- Purpose: hold a slim magnetic sensor upright in the tip of a lever, at a gap from a pipe wall that is set once.
- Heights are from the sensor's face. The sensor is 4 mm across and 37 mm long. Under the boot at its top sits a key 1.94 mm wide and 1 mm long, which gives its direction.
- The lever has a 6.5 mm bore from its top face, at 31.7 mm, down to 11.4 mm. At the lowest setting the sleeve rests on that top face.
- At 19.7 mm the sleeve crosses a fixed axle, also bored 6.5 mm. An M3 set screw along the axle presses on the sleeve from the side where the sensor's key lies.
- Setting range: 5 mm upward, without turning, and no further.
- A shrink sleeve grips the top 4.5 mm and takes tugs on the lead.
- Outdoors; must not affect the sensor. 1,200 a year.

The sleeve has to be non-magnetic, thin-walled and hard enough for a screw, so it is turned in brass C360.

The lower body is 6.45 mm, which slides in the 6.5 mm bores, and runs from 11.7 to 31.7 mm. A 4.1 mm bore takes the sensor, which is bonded in. Above, a collar of 8 mm rests on the lever and sets the lowest position. It is 5.3 mm long, enough for the shrink sleeve's grip.

A milled flat from 13.2 to 21.5 mm faces the set screw. It stops the sleeve from turning, and its lower end meets the screw after about 5 mm of lift, so the sleeve cannot be drawn out by mistake. The flat is cut less than 0.4 mm deep, because only 0.8 mm of wall is left behind it.

On the same side, a 2 mm notch in the top takes the sensor's key. Flat and notch together fix the sensor's direction to the lever.

The model, in FreeCAD:

```python
"""Probe sleeve. The set screw's tip lies on the flat, which keys the sleeve and ends its travel; the notch above it keys the sensor."""

import FreeCAD as App
import Part
from FreeCAD import Vector

LEAD_IN = 0.4
HEAD_TOP = 12
PROBE_D = 6.5
PROBE_PLAY = 0.05
PROBE_BORE = 4.1
PROBE_L = 37
PROBE_TRAVEL = 5
PROBE_FLAT = 0.4
PROBE_TIP, SLEEVE_END = -19.7, -8  # below the axle, with the collar down on the lever
SLEEVE_COLLAR_D, KEY_W, KEY_L = 8, 2, 1


def rod(d, start, end):
    """A round feature between two distances along an axis."""
    return Part.makeCylinder(d / 2, end - start, Vector(0, 0, start))


def block(x, y, z):
    """A box between two values on each axis."""
    return Part.makeBox(abs(x[1] - x[0]), abs(y[1] - y[0]), abs(z[1] - z[0]), Vector(min(x), min(y), min(z)))


def ends(part, size=LEAD_IN):
    """Breaks the outer edge at both ends of a turned piece."""
    box = part.BoundBox
    edges = [
        e for e in part.Edges
        if isinstance(e.Curve, Part.Circle)
        and min(abs(e.CenterOfMass.z - box.ZMin), abs(e.CenterOfMass.z - box.ZMax)) < 0.001
    ]
    return part.makeChamfer(size, edges)


SLEEVE_FOOT, SLEEVE_SEAT = SLEEVE_END - PROBE_TIP, HEAD_TOP - PROBE_TIP
FLAT_ENDS = (-PROBE_TIP - PROBE_TRAVEL - 1.5, -PROBE_TIP + 1.8)

sleeve = rod(PROBE_D - PROBE_PLAY, SLEEVE_FOOT, SLEEVE_SEAT)
sleeve = sleeve.fuse(rod(SLEEVE_COLLAR_D, SLEEVE_SEAT, PROBE_L)).removeSplitter()
sleeve = ends(sleeve)
sleeve = sleeve.cut(rod(PROBE_BORE, 0, PROBE_L))
sleeve = sleeve.cut(block((-PROBE_D, PROBE_FLAT - PROBE_D / 2), (-PROBE_D, PROBE_D), FLAT_ENDS))

# notch with a round bottom, open at the top
left, right = Vector(0, -KEY_W / 2, PROBE_L - KEY_L), Vector(0, KEY_W / 2, PROBE_L - KEY_L)
bottom = Vector(0, 0, PROBE_L - KEY_L - KEY_W / 2)
up = Vector(0, 0, 2 * KEY_L)
notch = Part.Wire([
    Part.Arc(left, bottom, right).toShape(),
    Part.LineSegment(right, right + up).toShape(),
    Part.LineSegment(right + up, left + up).toShape(),
    Part.LineSegment(left + up, left).toShape(),
])
sleeve = sleeve.cut(Part.Face(notch).extrude(Vector(-SLEEVE_COLLAR_D, 0, 0)))

result = sleeve.removeSplitter()
Part.show(result)
```
